The lower end of a bellows must follow a robot's 16 mm lifting shaft up and down without turning with it, so it hangs on a ball bearing of 20 mm bore, 32 mm outside and 7 mm width, whose inner ring measures 23.8 mm over its shoulder. This part carries that bearing on the shaft. Measured up from the top of a clamp collar, which goes onto the shaft from below after this part, the bearing lies at 3 to 10 mm, and a rubber stop ring of 23 mm outside diameter must rest on the part at 19.6 mm; through it the part takes 250 N down to the collar when the lift overruns. There is grease about, and 600 are needed a year.

The job is a stepped tube, turned from free-cutting steel and nickel-plated. It stands on the collar, so the stop load goes straight down through it: 250 N over the thinnest ring, the chamfered foot, π/4 × (19.4² − 16.6²) = 79 mm², is 3.2 MPa.

The lower 10 mm are Ø20 with a light press fit, and the bearing is pushed up against the shoulder. The 3 mm left below it keep the turning collar off the bearing's outer ring.

The head is Ø23.5. That is just under the 23.8 mm of the inner ring, so it cannot rub on the outer one, and it still backs the rubber ring. It ends at 19.6 mm, where the rubber must lie.

Two M3 set screws at right angles, 4.5 mm under the top, hold the sleeve to the shaft. There the wall is 3.75 mm, enough for seven turns of thread.

The model, in build123d:

```python
"""Swivel sleeve, upright: its foot, on the clamp collar's top, is at z = -65."""

import math
from typing import NamedTuple
from build123d import *

MINUS_X = (-1, 0, 0)
MINUS_Y = (0, -1, 0)
UNDER_TOP = (Align.CENTER, Align.CENTER, Align.MAX)
PITCH = {3: 0.5, 4: 0.7, 5: 0.8, 6: 1, 8: 1.25}
DRILL_POINT = 0.3  # height of a drill's cone, in diameters
LEAD_IN = 0.5
K5 = 0.006


class Turned(NamedTuple):
    """A stepped round piece about z: steps are (diameter, up to z)."""
    start: float
    outside: list
    bore: list = []
    chamfer: float = LEAD_IN


class Holes(NamedTuple):
    """Like holes: their mouths and the way the drill goes. head is a counterbore (diameter, depth), sink a countersink's diameter."""
    at: list
    way: tuple
    d: float
    depth: float
    kind: str = "drill"
    blind: bool = False
    head: tuple = ()
    sink: float = 0
    pitch: float = 0


def tapped(at, way, d, depth, blind=False, pitch=0):
    return Holes(at, way, d, depth, "tap", blind, pitch=pitch or PITCH[d])


STROKE = 150
STROKE_ABOVE = 12
OVERRUN = 2
J3_ENDS = (STROKE_ABOVE - STROKE - OVERRUN, STROKE_ABOVE + OVERRUN)
LINK_WALL = 6
BEARING_6804 = (20, 32, 7, 23.8)
QUILL_D = 16
RACE_FLANGE_T = 6
NUT_STUB = 10
SPLINE_NUT_LENGTH = 50
SPLINE_RACE_Z = LINK_WALL - 0.4
SPLINE_NUT_Z = (SPLINE_RACE_Z + RACE_FLANGE_T + NUT_STUB - SPLINE_NUT_LENGTH, SPLINE_RACE_Z + RACE_FLANGE_T + NUT_STUB)
BUMPER_T = 3
COLLAR_H = 9
LOWER_COLLAR_Z = -74
SWIVEL_Z, SLEEVE_TOP, SLEEVE_HEAD = -62, SPLINE_NUT_Z[0] - J3_ENDS[1] - BUMPER_T, 23.5
SLEEVE = Turned(LOWER_COLLAR_Z + COLLAR_H, [(BEARING_6804[0] + K5, SWIVEL_Z + BEARING_6804[2]), (SLEEVE_HEAD, SLEEVE_TOP)], [(QUILL_D, SLEEVE_TOP)], 0.3)
SLEEVE_SCREW_Z = SLEEVE_TOP - 4.5
SLEEVE_HOLES = {"first": tapped([(SLEEVE_HEAD / 2, 0, SLEEVE_SCREW_Z)], MINUS_X, 3, 4.5), "second": tapped([(0, SLEEVE_HEAD / 2, SLEEVE_SCREW_Z)], MINUS_Y, 3, 4.5)}


def contour(piece, inner=False):
    """The outside or the bore of a turned piece as (radius, z), from its start to its end; standing corners are chamfered."""
    steps, sign = (piece.bore, 1) if inner else (piece.outside, -1)
    points, low = [], piece.start
    for k, (d, high) in enumerate(steps):
        ends = []
        for other in (k - 1, k + 1):
            rise = sign * (steps[other][0] - d) / 2 if 0 <= other < len(steps) else math.inf
            ends.append(min(piece.chamfer, 0.4 * rise, 0.4 * (high - low)) if rise > 0 else 0)
        points += [(d / 2 + sign * ends[0], low)] * bool(ends[0]) + [(d / 2, low + ends[0]), (d / 2, high - ends[1])] + [(d / 2 + sign * ends[1], high)] * bool(ends[1])
        low = high
    return points


def section_of(points):
    with BuildSketch(Plane.XZ) as section:
        Polygon(*points, align=None)
    return section.sketch


def half_section(piece):
    bore = contour(piece, True) or [(0, piece.start), (0, piece.outside[-1][1])]
    return section_of(contour(piece) + bore[::-1])


def mouths(holes, sunk=0.0):
    """A place at each hole, its z pointing out of the hole."""
    return [Plane(Vector(at) + Vector(holes.way) * sunk, z_dir=-Vector(holes.way)).location for at in holes.at]


def tap_drill(holes):
    return round(round((holes.d - holes.pitch) / 0.05) * 0.05, 2)


def pilot_depth(holes):
    """How deep the full diameter of a blind hole's drill goes."""
    return holes.depth + (3 * holes.pitch if holes.kind == "tap" else 1.5)


def drill(table):
    """Cuts a table of holes out of the part being built."""
    for holes in table.values():
        with Locations(*mouths(holes)):
            Cylinder(holes.d / 2, holes.depth, align=UNDER_TOP, mode=Mode.SUBTRACT)
            if holes.head:
                Cylinder(holes.head[0] / 2, holes.head[1], align=UNDER_TOP, mode=Mode.SUBTRACT)
            if holes.sink:
                Cone(holes.d / 2, holes.sink / 2, (holes.sink - holes.d) / 2, align=UNDER_TOP, mode=Mode.SUBTRACT)
        if holes.blind:
            pilot = tap_drill(holes) if holes.kind == "tap" else holes.d - 0.2 * (holes.kind == "ream")
            with Locations(*mouths(holes)):
                Cylinder(pilot / 2, pilot_depth(holes), align=UNDER_TOP, mode=Mode.SUBTRACT)
            with Locations(*mouths(holes, pilot_depth(holes))):
                Cone(0, pilot / 2, DRILL_POINT * pilot, align=UNDER_TOP, mode=Mode.SUBTRACT)


piece = SLEEVE
holes = SLEEVE_HOLES

with BuildPart() as part:
    revolve(half_section(piece), Axis.Z)
    drill(holes)

result = part.part
```
